Two bearings on the back of a gripper's moving jaw carry a swinging hook. Design one bearing; the same piece serves at both ends.

The hinge axis runs 27 mm behind the jaw's back face. A 12 mm steel pin comes out of the hook's end and reaches 29 mm past it. A wrapped bronze bush, 12 × 14 × 25 mm, goes between pin and bearing and must stay in the bearing. The hook's end passes 0.3 mm away, and 42 mm beyond it the jaw's edge begins. The hook's comb swings round the bearing outside a radius of 25 mm. The jaw is 15 mm thick, with a rubber pad on its front that nothing may disturb.

The load is about 410 N, with a quarter turn at each pick. Cardboard dust and water are normal, and greasing is rare. 1,600 a year.

At 410 N the bush sees only 410 / (12 × 25) = 1.4 MPa, so the block can be aluminium. I mill it from 6061-T6, which saves weight on the moving jaw, and clear-anodise it.

It is 36 mm wide, so it covers the whole pin and stays inside the jaw's edge. The end is rounded to 12 mm about the hinge axis, far inside the comb's sweep. The bore is reamed to 14 mm right through and leaves 5 mm of wall round the pressed-in bush.

Two M6 screws, 20 mm apart along the axis, come through the jaw from the front with their heads sunk under the pad. Their threads are 10.5 mm deep. With the drill's run-out, more than 5 mm of metal remains before the bore, so they cannot reach the bush. The block is machined on a foot of stock, which is then faced off, and the screw holes are made in a jig.

CAD program (build123d, mm):

```python
"""Hinge block. X points backward from the jaw, whose back face lies at X = 147; the hinge axis runs along Y at X = 174, Z = -815, and the block's middle is at Y = 0."""

import math
from typing import NamedTuple
from build123d import *

CUT = Mode.SUBTRACT
PITCH = {3: 0.5, 4: 0.7, 5: 0.8, 6: 1, 8: 1.25, 10: 1.5, 12: 1.75, 16: 2, 18: 1.5, 20: 2.5, 22: 1.5, 24: 3}


class Holes(NamedTuple):
    """Like holes in one face, whose normal points out of the metal. kind: drill, tap or ream; seat: a counterbore's diameter and depth; fine: a fine thread's pitch."""
    face: Plane
    at: list
    d: float
    depth: float
    kind: str = "drill"
    through: bool = True
    seat: tuple = None
    fine: float = None

    @property
    def pitch(self):
        return self.fine or PITCH.get(self.d, 0)


def tapped(face, at, size, depth, through=False, fine=None):
    return Holes(face, at, size, depth, "tap", through, fine=fine)


def grid(us, vs):
    return [(u, v) for u in us for v in vs]


def both(size):
    return -size, size


def right(y, x=0, z=0):
    return Plane((x, y, z), (1, 0, 0), (0, -1, 0))


def back(x, y=0, z=0):
    return Plane((x, y, z), (0, -1, 0), (-1, 0, 0))


PLATE_T = 15
MOVING_JAW_X = 132
HINGE_X = 174
HINGE_Z = -815
HINGE_BLOCK = (36, 24)
HINGE_PIN = (12, 50)
HOOK_PIVOT_Z = -455
JAW_FACE = MOVING_JAW_X + PLATE_T
RIB_SCREWS, BRACKET_SCREWS, BLOCK_SCREWS = grid([0], (-370, -480, -620)), grid([0], (HOOK_PIVOT_Z - 18, HOOK_PIVOT_Z + 18)), grid(both(10), [HINGE_Z])
RIB_HOLES, BRACKET_HOLES, BLOCK_HOLES = (tapped(back(JAW_FACE), at, 6, 10.5) for at in (RIB_SCREWS, BRACKET_SCREWS, BLOCK_SCREWS))
BLOCK_BORE = Holes(right(-HINGE_BLOCK[0] / 2), [(HINGE_X, HINGE_Z)], HINGE_PIN[0] + 2, HINGE_BLOCK[0], "ream")


def turned(profile, face=Plane.XY, blends=(), mode=Mode.ADD):
    """Revolves (radius, height) corners about the face's normal. blends: (corner number, radius)."""
    with BuildSketch(Plane(face.origin, face.x_dir, -face.y_dir)) as half:
        with BuildLine():
            Polyline(*profile, close=True)
        make_face()
        for corner, radius in blends:
            fillet(half.vertices().sort_by_distance((*profile[corner], 0))[0], radius)
    revolve(half.sketch, Axis(face.origin, face.z_dir), mode=mode)


def pilot_hole(h):
    """Diameter and full depth of the drill that goes first."""
    if h.kind == "tap":
        return round(h.d - h.pitch + 0.01, 1), h.depth + 3 * h.pitch
    return (h.d - 0.3, h.depth + 0.5) if h.kind == "ream" else (h.d, h.depth)


def drill(*patterns):
    cutters = []
    for h in patterns:
        core, deep = pilot_hole(h)
        mouth = [(h.seat[0] / 2, 0), (h.seat[0] / 2, -h.seat[1]), (h.d / 2, -h.seat[1])] if h.seat else [(h.d / 2, 0)]
        run_out = [(core / 2, -h.depth), (core / 2, -deep)] if core < h.d else []
        end = [(0, -h.depth)] if h.through else [*run_out, (0, -deep - core / 2 * math.tan(math.radians(20)))]
        with BuildPart() as cutter:
            turned([(0, 0), *mouth, (h.d / 2, -h.depth), *end])
        cutters += [h.face.location * Pos(u, v) * cutter.part.solid() for u, v in h.at]
    add(cutters, mode=CUT)


wide, high = HINGE_BLOCK
with BuildPart() as block:
    with BuildSketch(right(wide / 2, HINGE_X, HINGE_Z)):
        Circle(high / 2)
        Rectangle(HINGE_X - JAW_FACE, high, align=(Align.MAX, Align.CENTER))
    extrude(amount=wide)
    drill(BLOCK_BORE, BLOCK_HOLES)

result = block.part
```
